This rail bolts to a boat's transom and guides one edge of a plate that carries an outboard. Measure x outboard from the boat's centreline, y aft from the transom, and z up from 99 mm below the lower transom bolt.

- Half-inch transom bolts: x 125.5, z 99 and x 163.5, z 302.2.
- Acetal bearing strip, 21.9 mm wide and 21 mm thick with a round top: centred on y 140.4, back at x 207.5, from z 28 to 397.5.
- The plate's 14 mm tongue reaches x 203.2 and rises out above the strip.
- Crossbar ends at x 196.5: M12 at y 88, z 65.1; M10 at y 37.5, z 339.
- 10 mm tie rods: y 119, z 343.5 and y 140.4, z 41.
- M6 grease nipple: y 140.4, z 230.

The strip presses fore and aft with up to 295 N/mm. The lower crossbar adds 4.75 kN downward. Salt spray. We need 1,500 a year, and as many of the opposite hand.

Flange, web and guide form one constant section, so I extrude it in 6061-T6, and the same section serves both hands. It is sawn and milled.

The flange is 16 mm thick and the web 15 mm. The lower bolt sits further inboard than the upper, so a lobe on the flange reaches in to it. The guide rises well above the flange, to keep the strip supported to its top.

The extrusion has a 16 mm throat. I mill it to 22 mm for the strip, but only up to z 399. Above that the throat stays narrow: it stops the strip, while the 14 mm tongue passes. The wall behind the tongue is 14.6 mm thick: 295 × 12.65 / (14.6²/6) = 105 MPa, well under yield.

Spot faces seat the tie rod nuts, and a well sinks the nipple. A 6 mm recess takes weight out of the web. Three shallow drill spots mark the flange.

The model, in FreeCAD:

```python
"""Left rail as seen looking aft, on the boat's starboard side: in the finished model outboard is -x."""

from math import radians, sin, tan
import FreeCAD as App
import Part
from FreeCAD import Vector

UPPER_X, LOWER_X, ROW_GAP, MOUNT_D = 163.5, 125.5, 203.2, 13.5
SETBACK = 152.4
RAIL_X, FLANGE_H, FLANGE_T, WEB_T = 211.5, 349.5, 16, 15
FLANGE_X, LOBE_X, LOBE_Z, FLANGE_R = 145.5, 108, (43.5, 145.5), 18
TRANSOM_ROW, SPOT_Z, SPOT_D = 99, (47.5, 174.5, 263.5), 5
GUIDE_X, HORN_Z = (186.5, 224.5), 395.5
GUIDE_Y, HORN_Y, HORN_R, ROOT_R = (110, 166), 104, 11, 6
SLOPE = tan(radians(12))  # top and bottom edges rise toward the engine
RECESS_Y, RECESS_Z, RECESS_DEPTH, RECESS_R = (34, 90), (100, 295), 6, 16
SEAT_D, SEAT_X = 24, 216.5  # spot faces for the tie rod nuts
NIPPLE_Z, NIPPLE_WELL_D, NIPPLE_X = 230, 16, 215.5
WEB_X = RAIL_X - WEB_T
SLIDE_T = 19
TONGUE_T = 14
SLIDE_Y = SETBACK - SLIDE_T
GROOVE_Y = SLIDE_Y + TONGUE_T / 2
GROOVE_W, GROOVE_X, GROOVE_TOP, THROAT_W, THROAT_X = 22, 207.5, 399, 16, 204.5
SEAT_Z = 90.5
BAR_H = 50.8
BAR_HOLE = 13
TOP_BAR_Z = 339
TIE_D = 10
RAM_Y = 88
TOP_BAR_Y = 37.5
TIES = [(119, 343.5), (GROOVE_Y, 41)]  # the lower one passes through the strips
BAR_Z = SEAT_Z - BAR_H / 2
STOCK = 2
RAIL_SECTION = [
    (LOBE_X - STOCK, 0, 0.5), (RAIL_X, 0, 1), (RAIL_X, GUIDE_Y[0], ROOT_R), (GUIDE_X[1], GUIDE_Y[0], 2), (GUIDE_X[1], GUIDE_Y[1], 2),
    (GUIDE_X[0], GUIDE_Y[1], 2), (GUIDE_X[0], GROOVE_Y + THROAT_W / 2, 1), (THROAT_X, GROOVE_Y + THROAT_W / 2, 0.5),
    (THROAT_X, GROOVE_Y - THROAT_W / 2, 0.5), (GUIDE_X[0], GROOVE_Y - THROAT_W / 2, 1), (GUIDE_X[0], GUIDE_Y[0], 2),
    (WEB_X, GUIDE_Y[0], ROOT_R), (WEB_X, FLANGE_T, ROOT_R), (LOBE_X - STOCK, FLANGE_T, 0.5)]
FLANGE_BACK = FLANGE_T + ROOT_R
RAIL_H = HORN_Z + (GUIDE_Y[1] - HORN_Y) * SLOPE
RAIL_SIDE = [
    (0, 0), (FLANGE_BACK, 0), (GUIDE_Y[1], (GUIDE_Y[1] - FLANGE_BACK) * SLOPE), (GUIDE_Y[1], RAIL_H), (HORN_Y, HORN_Z, ROOT_R),
    (HORN_Y, FLANGE_H + (HORN_Y - FLANGE_BACK) * SLOPE, HORN_R), (FLANGE_BACK, FLANGE_H, HORN_R), (0, FLANGE_H)]
FLANGE_EDGE = [(x, z, FLANGE_R) for x, z in (
    (FLANGE_X, 0), (FLANGE_X, LOBE_Z[0]), (LOBE_X, LOBE_Z[0]), (LOBE_X, LOBE_Z[1]), (FLANGE_X, LOBE_Z[1]), (FLANGE_X, FLANGE_H))]
RECESS = [(RECESS_Y[i], RECESS_Z[k] + (RECESS_Y[i] - RECESS_Y[0]) * SLOPE, RECESS_R) for i, k in ((0, 0), (1, 0), (1, 1), (0, 1))]
TRANSOM_HOLES = [(LOWER_X, TRANSOM_ROW), (UPPER_X, TRANSOM_ROW + ROW_GAP)]
RAIL_BOLTS = [(RAM_Y, BAR_Z, BAR_HOLE), (TOP_BAR_Y, TOP_BAR_Z, 10.5), *[(y, z, TIE_D + 0.5) for y, z in TIES]]

XZ = App.Rotation(Vector(1, 0, 0), 90)
YZ = App.Rotation(Vector(1, 1, 1), 120)


def rounded(corners, rotation=App.Rotation(), origin=Vector(0, 0, 0)):
    """A face from corners, each with its own radius."""
    points = [Vector(c[0], c[1], 0) for c in corners]
    starts, ends, arcs = [], [], []
    for i, corner in enumerate(corners):
        p = points[i]
        if len(corner) == 2:
            starts.append(p)
            ends.append(p)
            arcs.append(None)
            continue
        r = corner[2]
        back = (points[i - 1] - p).normalize()
        ahead = (points[(i + 1) % len(points)] - p).normalize()
        half = back.getAngle(ahead) / 2
        start = p + back * (r / tan(half))
        end = p + ahead * (r / tan(half))
        middle = p + (back + ahead).normalize() * (r / sin(half) - r)
        starts.append(start)
        ends.append(end)
        arcs.append(Part.Arc(start, middle, end).toShape())

    edges = []
    for i, arc in enumerate(arcs):
        edges.append(Part.LineSegment(ends[i - 1], starts[i]).toShape())
        if arc:
            edges.append(arc)
    face = Part.Face(Part.Wire(edges))
    face.Placement = App.Placement(origin, rotation)
    return face


def side_bore(y, z, d, depth):
    """What a drill takes out below the outer side of the guide."""
    return Part.makeCylinder(d / 2, depth, Vector(GUIDE_X[1], y, z), Vector(-1, 0, 0))


def make_right_rail():
    rail = rounded(RAIL_SECTION).extrude(Vector(0, 0, RAIL_H))
    rail = rail.common(rounded(RAIL_SIDE, YZ).extrude(Vector(GUIDE_X[1], 0, 0)))

    flange = rounded([(RAIL_X, 0), *FLANGE_EDGE, (RAIL_X, FLANGE_H)], XZ).extrude(Vector(0, FLANGE_T, 0))
    waste = Part.makeBox(WEB_X - ROOT_R, FLANGE_T, FLANGE_H).cut(flange)
    rail = rail.cut(waste)

    rail = rail.cut(rounded(RECESS, YZ, Vector(RAIL_X, 0, 0)).extrude(Vector(-RECESS_DEPTH, 0, 0)))

    x, r = GUIDE_X[0], GROOVE_W / 2
    left, right = Vector(x, GROOVE_Y - r, GROOVE_TOP - r), Vector(x, GROOVE_Y + r, GROOVE_TOP - r)
    sides = Part.makePolygon([left, Vector(x, GROOVE_Y - r, 0), Vector(x, GROOVE_Y + r, 0), right])
    top = Part.Arc(right, Vector(x, GROOVE_Y, GROOVE_TOP), left).toShape()
    groove = Part.Face(Part.Wire([*sides.Edges, top]))
    rail = rail.cut(groove.extrude(Vector(GROOVE_X - GUIDE_X[0], 0, 0)))

    for x, z in TRANSOM_HOLES:
        rail = rail.cut(Part.makeCylinder(MOUNT_D / 2, FLANGE_T, Vector(x, 0, z), Vector(0, 1, 0)))
    for z in SPOT_Z:
        rail = rail.cut(Part.makeCone(SPOT_D / 2, 0, SPOT_D / 2, Vector(UPPER_X, 0, z), Vector(0, 1, 0)))
    for y, z, d in RAIL_BOLTS:
        rail = rail.cut(side_bore(y, z, d, GUIDE_X[1] - GUIDE_X[0]))
    for y, z in TIES:
        rail = rail.cut(side_bore(y, z, SEAT_D, GUIDE_X[1] - SEAT_X))
    rail = rail.cut(side_bore(GROOVE_Y, NIPPLE_Z, NIPPLE_WELL_D, GUIDE_X[1] - NIPPLE_X))
    rail = rail.cut(side_bore(GROOVE_Y, NIPPLE_Z, 6, GUIDE_X[1] - GROOVE_X))
    return rail


result = make_right_rail().mirror(Vector(0, 0, 0), Vector(1, 0, 0))
Part.show(result)
```
